In a cotton candy spinner, sugar is blown up a fixed pipe inside a hollow turning spindle. We need the piece that closes the bearing housing's lower end, holds that pipe and takes the air hose. Datum is the housing's end face, on the axis. The housing is 52 mm across, with three M3 threads on a 42 mm circle. A 25 mm lock nut turns just inside the new piece, and the spindle's end reaches 9 mm down into it. The pipe is 7.94 mm across, ends 48 mm below the face, and near its top, 146 mm above the face, runs in a seal with only 0.06 mm of clearance all round. The hose has a 10 mm bore and is 14 mm outside; the air is at 0.05 bar. Some sugar dust leaks down inside the spindle. 300 a year.

Nearly everything is on one axis, so it is turned from 6061 bar: a body 52 mm across and 26 mm long, with a spigot 22 mm long that ends level with the pipe.

A room 29 mm across and 12 mm deep clears the lock nut by 2 mm all round and the spindle's end by 3 mm. Dust that falls there would pack round the nut, so a 4 mm drain leaves the room 12 mm off the axis, outside the hose.

The pipe must stand true to its seal far above. It is held with retaining compound in an 8 mm reamed bore, over 36 mm of length. I give the cap no pilot. Its three 3.4 mm screw holes leave 0.2 mm of float, so the pipe finds its own centre in the seal before the screws are tightened. The float alone is not enough: the pipe has 0.06 mm of slack in its bore, and the seal is 176 mm above the bore's middle, so a pipe glued on the bench could lean by 0.06 / 36 x 176 = 0.3 mm there. The cap is therefore screwed up while the compound is wet, which then sets with the pipe standing in its seal.

The spigot is 10.6 mm across, which stretches the 10 mm hose slightly, and has a 0.4 mm chamfer.

The model, in CadQuery:

```python
"""Pipe cap. It shuts the housing's lower end and holds the sugar pipe; its spigot takes the hose of 10 mm bore, and its room is drained."""

import math
import cadquery as cq


def polar(r, angle, about=(0, 0)):
    return (about[0] + r * math.cos(math.radians(angle)), about[1] + r * math.sin(math.radians(angle)))


def ring(count, d, start=0):
    return [polar(d / 2, start + k * 360 / count) for k in range(count)]


CLEAR = {3: 3.4, 4: 4.5, 5: 5.5, 6: 6.6}
LEAD = 0.4
RAIL_Z = 500
MOUNT_H = 15
BED_Z = RAIL_Z + MOUNT_H
HOUSING_D = 52
HOUSING_L = 62
PIPE_CAP_HOLES = ring(3, 42, 90)
CUP_Z = 585
PIPE_Z = (405, CUP_Z + 18)
PIPE_SEAT = 8
PIPE_CAP_L, PIPE_CAP_ROOM, SPIGOT_D, CAP_DRAIN, CAP_DRAIN_D = 26, (29, 12), 10.6, (0, -12), 4
SPIGOT_L = BED_Z - HOUSING_L - PIPE_CAP_L - PIPE_Z[0]


part = (
    cq.Workplane("XY")
    .circle(HOUSING_D / 2)
    .extrude(-PIPE_CAP_L)
    .faces("<Z")
    .workplane(origin=(0, 0, 0))
    .circle(SPIGOT_D / 2)
    .extrude(SPIGOT_L)
    .faces("<Z")
    .edges()
    .chamfer(LEAD)
)

result = (
    part.faces(">Z")
    .workplane(origin=(0, 0, 0))
    .hole(*PIPE_CAP_ROOM)
    .pushPoints([(0, 0)])
    .hole(PIPE_SEAT)
    .pushPoints(PIPE_CAP_HOLES)
    .hole(CLEAR[3])
    .pushPoints([CAP_DRAIN])
    .hole(CAP_DRAIN_D)
)
```
